Close the rear of a small underwater motor and hold that motor central in its tunnel. 8 a year; fresh and salt water, 50 m deep.

Datum: the housing's rear face, on the motor's axis.
- Housing: 63 mm outside, 50.05 mm bore, three M3 threads on a 56.5 mm circle at 30°, 150° and 270°.
- Rear bearing: 688 (8 × 16 × 5 mm), its rear face 4 mm inside the housing. It must float endways by 0.2 mm.
- Tunnel: 4 inch pipe with lugs welded on, nominally 108.3 mm bore, with 4.5 mm holes at 90°, 210° and 330°, 5 mm behind the datum.
- Thrust is 37 N either way and torque 0.54 N m, all passed to the tunnel. Water must flow past freely.
- The motor's cable leaves here through a potted M10 × 1.5 fitting. The unit also needs an M5 vacuum-test port and a 25 mm zinc anode held by an M4 screw.

Bearing seat, seal and tunnel fit must share one axis, so the cap is turned from 6061 as a disc, nominally of 107.8 mm, and three vanes are then milled from its flange. Their tips are turned 0.5 mm under the tunnel's bore as measured, since a pipe's bore can vary by more than this, and so clear the tunnel by 0.25 mm.

The vanes are 9 mm wide, enough for M4 threads in their tips, and block a tenth of the passage. Thrust bends them by only 2 MPa (12 N × 22 mm / 150 mm³). Fillets of 7 mm join them to the body.

A 49.95 mm spigot, 9 mm long, enters the housing. Its groove takes a 2 mm O-ring, squeezed by about 19%. The bearing seat's floor lies 3.8 mm from the datum, which gives the 0.2 mm float. The seat is drawn at the ring's 16 mm and bored to H7, so that the ring can slide. At 50 m water pressure seats the cap with 980 N. Near the surface the three M3 screws hold the thrust alone, and at 12 N each they are enough.

Cable thread, test port and anode thread are spread over the 10 mm flange's back, so that each can be reached with a tool.

CAD program (build123d, mm):

```python
"""Thruster cap."""

from build123d import *

TUNNEL_D = 114.3
TUNNEL_WALL = 3
POD_D = 63
POD_PCD = 56.5
POD_FLANGE = 10
POD_SPIGOT = 9
POD_LEAD = 16
POD_MOTOR = (50, 18, 35, 26, 4)  # frameless motor: outside, stack, stator bore, rotor bore, end winding
POD_REAR_Z = 4
POD_REAR = (8, 16, 5)
VANE_W, VANE_ANGLES, VANE_D = 9, (90, 210, 330), TUNNEL_D - 2 * TUNNEL_WALL - 0.5  # the tips are turned 0.5 under the welded tunnel's bore as measured
POD_ANODE_Y = -11
END_FLOAT = 0.2
CORD_GROOVE = 2.65
CORD_DEEP = 1.6
PENETRATOR_THREAD = 11
TEST_D = 5
POD_TEST_AT = (17, 3)
PITCH = {3: 0.5, 4: 0.7, 5: 0.8, 6: 1, 8: 1.25, 10: 1.5, 12: 1.5, 16: 2}
CLEAR = {3: 3.4, 4: 4.5, 5: 5.5, 6: 6.6, 8: 9, 10: 11}
LONG_THREAD = 10.5
SHORT_THREAD = 9.5
SMALL_THREAD = 7.5
FLIP = Rot(180, 0, 0)


def toward(point, way):
    return Location(Plane(origin=point, z_dir=way))


def circle_of(count, diameter, z=0, first=0):
    return [Rot(0, 0, first + 360 * k / count) * Pos(diameter / 2, 0, z) for k in range(count)]


POD_BOLTS = circle_of(3, POD_PCD, first=30)


def vane_holes(diameter, z):
    return [Rot(0, 0, a) * toward((diameter / 2, 0, z), (1, 0, 0)) for a in VANE_ANGLES]


def half(*points):
    """Half the section of a round piece, as radius and z."""
    with BuildSketch(Plane.XZ) as section:
        Polygon(*points, align=None)
    return section.sketch


def groove(d, z, width, deep):
    return half((d / 2 - deep, z), (d / 2 + 1, z), (d / 2 + 1, z + width), (d / 2 - deep, z + width))


def plain(d, depth):
    with BuildPart() as hole:
        revolve(half((0, 1), (d / 2, 1), (d / 2, -depth), (0, -depth)), Axis.Z)
    return hole.part


def tapped(d, depth):
    """A blind thread, drilled two pitches deeper."""
    core, floor = (d - PITCH[d]) / 2, depth + 2 * PITCH[d]
    with BuildPart() as hole:
        revolve(half((0, 1), (d / 2, 1), (d / 2, -depth), (core, -depth), (core, -floor), (0, -floor - 0.6 * core)), Axis.Z)
    return hole.part


def drill(hole, places):
    with Locations(*places):
        add(hole, mode=Mode.SUBTRACT)


def test_port(place, depth):
    drill(plain(TEST_D, SHORT_THREAD), [place])  # M5
    drill(plain(TEST_D - PITCH[TEST_D], depth), [place])


def spigot_cap(outside, back, bore, spigot, bearing, bearing_z):
    """Half section of an end cap: flange, spigot and the seat of the rear bearing."""
    seat, plug = bearing[1] / 2, bore / 2 - 0.025
    return half((0, -back), (outside / 2, -back), (outside / 2, 0), (plug, 0), (plug, spigot - 1), (plug - 0.4, spigot), (seat + 0.3, spigot), (seat, spigot - 0.3),
                (seat, bearing_z), (seat - 1.5, bearing_z), (seat - 1.5, bearing_z - 1.5), (0, bearing_z - 1.5))


def vane_outline():
    with BuildSketch() as outline:
        Circle(POD_D / 2)
        for angle in VANE_ANGLES:
            Rectangle(VANE_D, VANE_W, align=(Align.MIN, Align.CENTER), rotation=angle)
        fillet(outline.vertices().sort_by_distance((0, 0, 0))[:2 * len(VANE_ANGLES)], 7)
    return outline.sketch


POD_PENETRATOR = Pos(0, POD_LEAD, -POD_FLANGE) * FLIP
POD_ANODE = Pos(0, POD_ANODE_Y, -POD_FLANGE) * FLIP
POD_TEST = Pos(*POD_TEST_AT, -POD_FLANGE) * FLIP
GROOVE_Z = 3  # an end cap's O-ring groove, from its flange

with BuildPart() as cap:
    revolve(spigot_cap(VANE_D, POD_FLANGE, POD_MOTOR[0], POD_SPIGOT, POD_REAR, POD_REAR_Z - END_FLOAT), Axis.Z)
    revolve(groove(POD_MOTOR[0], GROOVE_Z, CORD_GROOVE, CORD_DEEP), Axis.Z, mode=Mode.SUBTRACT)
    extrude(vane_outline(), 2 * POD_FLANGE, both=True, mode=Mode.INTERSECT)
    drill(plain(CLEAR[3], POD_FLANGE + 1), POD_BOLTS)
    drill(plain(10, PENETRATOR_THREAD), [POD_PENETRATOR])  # M10
    drill(plain(10 - PITCH[10], POD_FLANGE + POD_SPIGOT + 1), [POD_PENETRATOR])
    drill(tapped(4, LONG_THREAD), vane_holes(VANE_D, -POD_FLANGE / 2))
    drill(tapped(4, SMALL_THREAD), [POD_ANODE])
    test_port(POD_TEST, POD_FLANGE + POD_SPIGOT + 1)

result = cap.part
```
